- A 16 kg brush unit hangs on two pivot pins that are pulled by hand. This part holds the unit's pivot collar in line with the hole while a pin goes in or out, then must not touch it.
- Datum: the pivot axis, on the face of an aluminium frame plate.
- The collar is 28 mm across and fills the space from 0.5 to 5 mm off that face.
- The unit arrives horizontally from the outer side.
- The arm beside the collar swings 7 mm off the face, give or take 2.
- The plate's lower edge is 21.5 mm below the axis at 16 mm outward, and 23.5 mm below at 21 mm inward; don't hang below it.
- Load: about 430 N on each saddle when the unit is let go. Its weight acts about 225 mm outside the axis, and the tails of its arms press up against stops 50 mm inside it. Wet, outdoors.
- 200 a year.

The collar needs a ledge below it and a stop behind it, open above and towards the side it comes from. That is a flat L-shaped piece, laser-cut from 4 mm 5052 and welded to the frame plate.

Its inner corner is an arc of 14.5 mm radius about the pivot axis. The collar's radius is 14 mm, so it rests 0.5 mm low: near enough for the pin's end to find the hole, and the pin then lifts it clear. Meanwhile the unit must be lifted by its handle, with about 90 N: against the full 430 N the pin can't be pushed in by hand. Towards the outer side the ledge slopes down from 14.5 to 17 mm below the axis, which leads the collar in.

Four millimetres overlaps the collar by 3.5 mm and still leaves 1 mm to the arm at its closest. The lower edge is 21 mm below the axis, inside the plate's own edge. Even if only its back edge is welded, the ledge bends to about 66 MPa under 430 N; 5052 softened by the weld yields at about 90 MPa.

The part in CadQuery (millimetres):

```python
"""Pivot saddle. Carries a brush unit by the collar of its bush, in line with the hole, while the pin goes in or out.
The origin is on the pivot axis, in the middle of the thickness, 2 mm off the frame plate's face; X points outward and Y up."""

import cadquery as cq

PLATE = 4
BUSH_COLLAR = 28
SADDLE_PLAY = 0.5  # the pin lifts the collar clear of its saddle

seat = BUSH_COLLAR / 2 + SADDLE_PLAY

# (x, y, corner radius)
points = [(-21, -21, 3), (16, -21, 1), (16, -17, 1), (8, -seat, 4), (-seat, -seat, seat), (-seat, 8, 2), (-21, 8, 2)]

saddle = cq.Workplane("XY").polyline([(x, y) for x, y, _ in points]).close().extrude(PLATE / 2, both=True)
for x, y, radius in points:
    saddle = saddle.edges("|Z").edges(cq.selectors.NearestToPointSelector((x, y, 0))).fillet(radius)

result = saddle
```
